Three of a spraying drone's four legs are this piece; each leans outward by 20° and links a ground skid to the hub. Heights run along the leg from its lower end, and every cross bolt lies in the plane of the lean. A 20.2 mm socket holds the foot up to 25.5 mm, with an M3 bolt at 15.5 mm. A cross brace's fitting, also bored 20.2 mm, sits round the leg with its M3 bolt at 165.5 mm. The tank hangs on an M4 bolt at 387.5 mm. The hub's socket, bored 20.1 mm, takes the leg from 473 to 505 mm with an M4 bolt at 489 mm, and a bonded liner, 17.8 mm across, stiffens it from 345 mm up. A hard landing puts 221 N upright on the skid, 12.5 mm below the foot. 900 a year, outdoors.

The sockets and the liner leave little but the material to choose: 20 x 1 mm tube, 505 mm long, which fits over the liner with 0.1 mm all round for glue.

The worst bare section is just below the liner. Across the leg the landing load is 221 x sin 20° = 75.6 N. Over 357.5 mm that makes 27 N m, and with a section modulus of 270 mm³ the stress is 100 MPa. Aluminium 6061-T6 yields at about 275 MPa, so it holds with a margin for rough ground.

The tube is sawn and cross-drilled in a jig, then anodised against spray. The holes are 3.4 mm for the M3 bolts at 15.5 and 165.5 mm, and 4.5 mm for the M4 bolts at 387.5 and 489 mm. All four run the same way, so the tube is clamped once.

The model, in build123d:

```python
"""Leg."""

from build123d import *

M3_CLEAR, M4_CLEAR = 3.4, 4.5
LEG_D = 20
LEG_WALL = 1
LEG_L = 505
TEE_STOP = 12.5
TEE_BOLT = 28
BRACE_S = 178
STAY_S = 400
CUP_L = 32
CUP_BOLT_S = TEE_STOP + LEG_L - CUP_L / 2
UP = (Align.CENTER, Align.CENTER, Align.MIN)
TO_X = Rot(0, 90, 0)


def ring(outer, bore, length):
    with BuildPart() as p:
        with BuildSketch():
            Circle(outer / 2)
            Circle(bore / 2, mode=Mode.SUBTRACT)
        extrude(amount=length)
    return p.part


LEG_HOLES = [(s - TEE_STOP, d) for s, d in ((TEE_BOLT, M3_CLEAR), (BRACE_S, M3_CLEAR), (STAY_S, M4_CLEAR), (CUP_BOLT_S, M4_CLEAR))]
d = LEG_D
wall = LEG_WALL
length = LEG_L
holes = LEG_HOLES
wall_holes = ()

with BuildPart() as p:
    add(ring(d, d - 2 * wall, length))
    for z, hole in holes:
        with Locations(Pos(0, 0, z) * TO_X):
            Cylinder(hole / 2, d + 2, mode=Mode.SUBTRACT)
    for z, hole, angle in wall_holes:
        with Locations(Pos(0, 0, z) * Rot(0, 0, angle) * TO_X):
            Cylinder(hole / 2, d, align=UP, mode=Mode.SUBTRACT)

result = p.part
```
